A robot's battery pack needs a holder under the chassis plate. Take the datum on the plate's underside, above the middle of the pack, with x across the robot and y along it.

The pack is 76 × 46 × 44 mm (x, y, z) and weighs 350 g. Foam pads, 2 mm thick when squeezed, lie on its top, bottom and both long sides. On one end, at y +15, it has a socket 9 wide and 14 high, centred 22 mm below the plate; the plug must reach it. The plate has M3 threads at x ±19.5, y ±35. A cover closes the robot 50 mm below the plate, and the holder may touch it.

The pack must not slide when the robot is knocked or set down hard: count on ten times its weight, 34 N. It is changed from below, with the cover off. Fifty are needed a year.

Pack and squeezed foam measure 50 mm across y and 48 high. With a 2 mm floor that fills the 50 mm under the plate exactly. This suits a folded strap of 2 mm aluminium 5052-H32, which takes a 2 mm inside bend and needs no tool of its own.

The strap is 50 mm wide. Its walls stand 50 apart, so they squeeze the side pads, while the floor presses the pack up against the plate. Flanges turn outward at the top, so all four screws are reached from below. Under 34 N the floor bends with 34 × 52/8 = 221 N mm, or about 7 MPa.

Foam alone would let the pack creep along x. Two end lips, 30 wide, leave it 0.5 mm at each end. They are only 13 mm high and end 8 mm below the socket, so the plug goes in freely. Lips and strap unfold into one flat cross.

The part in CadQuery (millimetres):

```python
"""Battery tray. z = 0 is the underside of its floor, 50 below the plate's underside."""

import cadquery as cq

WHEEL_R = 40
AXLE_Z = WHEEL_R
BRACKET_TOP = 26.5
PAD_SQUEEZED = 3.5
CHASSIS_Z = AXLE_Z + BRACKET_TOP + PAD_SQUEEZED
SHEET = 2
BEND_R = 2
BELLY_Z = 16
BELLY_T = 4
HANGER_Z = BELLY_Z + BELLY_T
BATTERY = (76, 46, 44)
TRAY_W, TRAY_INSIDE, TRAY_FLANGE, TRAY_HOLES, TRAY_HOLE_OUT, TRAY_LIP = 50, 50, 13, 39, 8, (30, 13)
CLEAR = {2.2: 2.5, 2.9: 3.2, 3: 3.4, 4: 4.5}

TRAY_HALF = TRAY_INSIDE / 2 + SHEET
HANGER_H = CHASSIS_Z - HANGER_Z
LIP_X = BATTERY[0] / 2 + 0.5 + SHEET

wall, out = TRAY_HALF - SHEET, TRAY_HALF + TRAY_FLANGE

# floor, walls and flanges, bent from one strip
hanger = (
    cq.Workplane("YZ")
    .polyline([
        (-out, HANGER_H), (-wall, HANGER_H), (-wall, SHEET),
        (wall, SHEET), (wall, HANGER_H), (out, HANGER_H),
        (out, HANGER_H - SHEET), (TRAY_HALF, HANGER_H - SHEET), (TRAY_HALF, 0),
        (-TRAY_HALF, 0), (-TRAY_HALF, HANGER_H - SHEET), (-out, HANGER_H - SHEET),
    ])
    .close()
    .extrude(TRAY_W / 2, both=True)
    .edges("|X exc (>Z or <Z or >Y or <Y)").fillet(BEND_R)
    .edges("(|X and (>Z or <Z)) exc (>Y or <Y)").fillet(BEND_R + SHEET)
)

# the strip across, with a lip at each end
lips = (
    cq.Workplane("XZ")
    .polyline([
        (-LIP_X, TRAY_LIP[1]), (-LIP_X + SHEET, TRAY_LIP[1]), (-LIP_X + SHEET, SHEET),
        (LIP_X - SHEET, SHEET), (LIP_X - SHEET, TRAY_LIP[1]), (LIP_X, TRAY_LIP[1]),
        (LIP_X, 0), (-LIP_X, 0),
    ])
    .close()
    .extrude(TRAY_LIP[0] / 2, both=True)
    .edges("|Y exc (>Z or <Z or >X or <X)").fillet(BEND_R)
    .edges("|Y and <Z").fillet(BEND_R + SHEET)
)

tray = (
    hanger.union(lips)
    .copyWorkplane(cq.Workplane("XY", origin=(0, 0, HANGER_H)))
    .rarray(TRAY_HOLES, 2 * (TRAY_HALF + TRAY_HOLE_OUT), 2, 2)
    .hole(CLEAR[3], SHEET)
)

result = tray
```
